Two signal lamps stand at the front of a robot's welded steel column, just below the arm. This part carries them and lets an air hose through. 300 a year.

Datum: the middle of the column's front face, which is 180 mm wide with 156 mm of it flat.

- Lamps: 56 mm across, 90 g each, with an M20 x 1.5 stud 12 mm long underneath. Their axes are 68 mm to each side and 56 mm in front.
- A 70 x 40 mm box post ends under the part, its centre 55 mm in front. An 8 mm air hose comes up inside it and passes through in a grommet that needs an 18 mm hole.
- Column and post are both mild steel, and the whole is painted after welding.
- Lamps may be knocked by a passing elbow.
- Lamp cables hang free underneath.

One flat plate does all of this. It is laser cut from 6 mm S235, which welds to column and post and is painted with them. The 6 mm gives each lamp's stud four turns of thread, so the lamps screw straight into the plate without nuts.

The plate is 200 mm wide and reaches 88 mm forward. That leaves a 4 mm margin outside each 56 mm lamp at the sides and the front, so the lamp bases are fully supported. The corners are rounded to 10 mm, as people pass in front.

The straight back edge is welded along the column's flat, and the underside rests on the end of the post. With support at both places, a knock on a lamp doesn't bend the plate. The 18 mm hose hole lies over the middle of the post, between the lamps.

CAD program (build123d, mm):

```python
"""Lamp shelf. The origin is on the column's axis, 90 mm behind the column's front face, level with the plate's underside; -y points to the front."""

from dataclasses import dataclass
from build123d import *

PITCH = {3: 0.5, 4: 0.7, 5: 0.8, 6: 1, 8: 1.25, 10: 1.5, 16: 2}
COLUMN = (180, 180, 6)
SLEEVE = (250, 250, 6)
CONSOLE_POST = (70, 40, 3)
PANEL_T = 6
CONSOLE_BACK = -SLEEVE[1] / 2
CONSOLE_FRONT = CONSOLE_BACK - CONSOLE_POST[1]
POST_Y = (CONSOLE_FRONT + CONSOLE_BACK) / 2
LAMP_X = 68
LAMP_Y = -146
LAMP_D = 56
HOSE_HOLE = 18
X = Vector(1, 0, 0)
Z = Vector(0, 0, 1)


def frame(origin, x, z):
    return Plane(origin=origin, x_dir=x, z_dir=z).location


@dataclass
class ArcTo:
    """In a profile: an arc from the corner before. A positive radius turns clockwise, with r to the right and z up."""
    r: float
    z: float
    radius: float


def corners(profile):
    """A turned profile of (r, z), (r, z, chamfer) and ArcTo, as (r, z, radius of the arc that ends there)."""
    flat = [Vector(p.r, p.z) if isinstance(p, ArcTo) else Vector(*p[:2]) for p in profile]
    out = []
    for k, (p, here) in enumerate(zip(profile, flat)):
        if isinstance(p, ArcTo) or len(p) == 2:
            out.append((here.X, here.Y, getattr(p, "radius", 0)))
        else:
            ends = [here + (near - here).normalized() * p[2] for near in (flat[k - 1], flat[(k + 1) % len(flat)])]
            out += [(end.X, end.Y, 0) for end in ends]
    return out


def half_section(profile):
    points = corners(profile)
    with BuildSketch(Plane.XZ, mode=Mode.PRIVATE) as section:
        with BuildLine():
            for a, b in zip(points[-1:] + points, points):
                if b[2]:
                    RadiusArc(a[:2], b[:2], b[2])
                else:
                    Line(a[:2], b[:2])
        make_face()
    return section.sketch


def turned(profile):
    with BuildPart(mode=Mode.PRIVATE) as part:
        revolve(half_section(profile), Axis.Z)
    return part.part


@dataclass
class Holes:
    """Like holes. Each place lies on the surface, with z pointing out of it; depth is that of the full diameter."""
    name: str
    places: list
    d: float
    depth: float
    kind: str = "drill"  # or "tap", "ream"
    through: bool = False
    counterbore: tuple = ()  # diameter, depth
    countersink: float = 0
    pitch: float = 0  # if not coarse

    @property
    def lead(self):
        return self.pitch or PITCH[self.d]

    @property
    def drill(self):
        return round(self.d - 0.2, 1) if self.kind == "ream" else round(self.d - self.lead, 2) if self.kind == "tap" else self.d

    @property
    def drill_depth(self):
        return self.depth + (0 if self.through or self.kind == "drill" else 1 if self.kind == "ream" else 3 * self.lead)

    def cutter(self):
        r, core, over = self.d / 2, self.drill / 2, 0.5
        mouth = [(r, over)]
        if self.counterbore:
            wide, deep = self.counterbore
            mouth = [(wide / 2, over), (wide / 2, -deep), (r, -deep)]
        if self.countersink:
            mouth = [(self.countersink / 2 + over, over), (r, r - self.countersink / 2)]
        if self.through:
            end = [(r, -self.depth - over), (0, -self.depth - over)]
        else:
            end = [(r, -self.depth), (core, -self.depth)] * (self.kind != "drill") + [(core, -self.drill_depth), (0, -self.drill_depth - 0.6 * core)]
        return turned([(0, over), *mouth, *end])


def bores(*patterns):
    """The solids that these holes take away."""
    return [cutter.moved(place) for holes in patterns for cutter in [holes.cutter().solid()] for place in holes.places]


def spots(points, z, way=1):
    return [frame((x, y, z), X, Z * way) for x, y in points]


def lamp_holes():
    return Holes("lamps", spots([(-LAMP_X, LAMP_Y), (LAMP_X, LAMP_Y)], PANEL_T), 20, PANEL_T, "tap", True, pitch=1.5)


with BuildPart() as shelf:
    with BuildSketch():
        with Locations((0, -COLUMN[1] / 2)):
            RectangleRounded(2 * LAMP_X + LAMP_D + 8, -LAMP_Y - COLUMN[1] / 2 + LAMP_D / 2 + 4, 10, align=(Align.CENTER, Align.MAX))
        with Locations((0, POST_Y)):
            Circle(HOSE_HOLE / 2, mode=Mode.SUBTRACT)
    extrude(amount=PANEL_T)
    add(bores(lamp_holes()), mode=Mode.SUBTRACT)

result = shelf.part
```
